- Drives the turntable of a crane carriage without play, together with a loose wheel that springs turn against it.
- Datum: face of the reducer's output, 63 diameter, with a 20 spigot 4 high and eight M8 threads on 42.
- Ring gear: 280 teeth, module 2, 20°, axis 336 away, teeth 2 to 18 above datum.
- Loose wheel: same teeth, 7 thick, bore 70, from 14 to 21 above datum; kept on by a circlip for a 70 shaft, 2.5 thick.
- Springs: four, 8 diameter, 20 long, at radius 44, half sunk in each wheel. They give 13 N m and must let the wheels shift against each other.
- For assembly, both wheels' teeth must be held in line.
- Load: 475 N m / 5 = 95 N m at peak. In one sense of turning the springs' 13 N m add to it: 108 N m, 1.9 kN at the teeth.
- Nearest neighbour: 64 from the axis.
- Greased; 24 a year.

A centre distance of 336 with 280 teeth leaves 56 for the pinion. It is turned, milled, hobbed and nitrided; bore and hub are ground last, because the loose wheel has to turn on the hub.

**Strength.** The toothed part is 14 thick, of which 12 mesh. Then 1.9 kN / (12 × 2 × 0.42) is about 190 MPa at the tooth root. Each tooth works more often than one of the ring's, hence 42CrMo4 with a nitrided skin.

**Hub.** It is 70 in diameter and 27 high, which leaves 3.35 of land above the circlip's groove. Its 60 recess goes down to a web of 10, so the eight M8 heads sit inside the hub and out of the loose wheel's way.

**Springs.** Four pockets, 4.1 deep, take half of each spring. They are 23 long for springs of 20, and the 3 to spare lets the wheels shift. A pin through a 4 mm hole holds the teeth in line for assembly.

The part in CadQuery (millimetres):

```python
"""Turn pinion."""

import math
import cadquery as cq

CLEARANCE = {3: 3.4, 4: 4.5, 5: 5.5, 6: 6.6, 8: 9}


def polar(radius, angle):
    return radius * math.cos(math.radians(angle)), radius * math.sin(math.radians(angle))


MODULE = 2
BACKLASH = 0.1
ROOT_R = 0.5
PINION_TEETH = 56
PINION_BORE = 20
PINION_RECESS = 60
PINION_WEB = 10
PINION_W, LOOSE_W, PINION_HUB, PINION_H, SCISSOR = 14, 7, 70, 27, math.degrees(2 * BACKLASH / (MODULE * PINION_TEETH))
CIRCLIP, CIRCLIP_GROOVE = (67, 6.5, 2.5), 2.65  # DIN 471, 70: the groove's diameter, the ring's width and thickness
SPRING_R = 44
SPRING_POCKET, SPRING_PLAY, POCKET_R = (11.4, 23, 4.1), 3, 1.7
SETTING_D, SETTING_R, SETTING_ANGLE = 4, SPRING_R + 3, 45  # a pin through both wheels holds the teeth in line while the drive is put in mesh


def spur_gear(teeth, width, phase=0):
    """Involute teeth of 20 degrees, the first at the angle phase from +x."""
    pitch = MODULE * teeth / 2
    base = pitch * math.cos(math.radians(20))

    def involute(r):
        return math.degrees(math.tan(math.acos(base / r)) - math.acos(base / r))

    half = 90 / teeth - math.degrees(BACKLASH / 2 / pitch) + involute(pitch)
    flank = [(r, half - involute(r)) for r in (pitch - 1.25 * MODULE, pitch, pitch + MODULE)]

    tip_r, tip_angle = flank[2]
    profile = cq.Workplane("XY").moveTo(*polar(tip_r, phase - tip_angle))
    for k in range(teeth):
        turn = phase + 360 * k / teeth
        fall = [polar(r, turn + a) for r, a in flank]
        next_rise = [polar(r, turn + 360 / teeth - a) for r, a in flank]
        profile = (
            profile.lineTo(*fall[2])
            .threePointArc(fall[1], fall[0])
            .lineTo(*next_rise[0])
            .threePointArc(next_rise[1], next_rise[2])
        )
    return (
        profile.close()
        .extrude(width)
        .edges("|Z")
        .filter(lambda e: math.hypot(e.Center().x, e.Center().y) < pitch)
        .fillet(ROOT_R)
    )


def spring_pockets():
    """Half of each spring lies in the pinion and half in its loose wheel; each bears on one of its ends."""
    width, length, depth = SPRING_POCKET
    pocket = (
        cq.Workplane("XY")
        .box(width, length, depth, centered=(True, True, False))
        .edges("|Z")
        .fillet(POCKET_R)
        .translate((SPRING_R, -SPRING_PLAY / 2, PINION_W - depth))
    )
    return [pocket.rotate((0, 0, 0), (0, 0, 1), angle) for angle in (0, 90, 180, 270)]


def make_turn_pinion():
    hub, groove, clip = (PINION_HUB - 0.03) / 2, CIRCLIP[0] / 2, PINION_W + LOOSE_W
    boss = (
        cq.Workplane("XZ")
        .polyline([
            (0, PINION_W),
            (hub, PINION_W),
            (hub, clip),
            (groove, clip),
            (groove, clip + CIRCLIP_GROOVE),
            (hub, clip + CIRCLIP_GROOVE),
            (hub, PINION_H - 0.5),
            (hub - 0.5, PINION_H),
            (0, PINION_H),
        ])
        .close()
        .revolve(360, (0, 0), (0, 1))
    )
    recess = (
        cq.Workplane("XY", origin=(0, 0, PINION_WEB))
        .circle(PINION_RECESS / 2)
        .extrude(PINION_H - PINION_WEB)
        .faces("<Z")
        .edges()
        .fillet(1.5)
    )
    part = spur_gear(PINION_TEETH, PINION_W, SCISSOR).union(boss).cut(recess)

    part = part.cut(cq.Workplane("XY").circle(PINION_BORE / 2).extrude(PINION_H))
    part = part.edges(cq.selectors.NearestToPointSelector((0, 0, 0))).chamfer(0.5)

    for pocket in spring_pockets():
        part = part.cut(pocket)

    setting_hole = (
        cq.Workplane("XY")
        .pushPoints([polar(SETTING_R, SETTING_ANGLE + SCISSOR)])
        .circle(SETTING_D / 2)
        .extrude(PINION_W)
    )
    screw_holes = (
        cq.Workplane("XY")
        .polarArray(42 / 2, 0, 360, 8)
        .circle(CLEARANCE[8] / 2)
        .extrude(PINION_WEB)
    )
    return part.cut(setting_hole).cut(screw_holes)


result = make_turn_pinion()
```
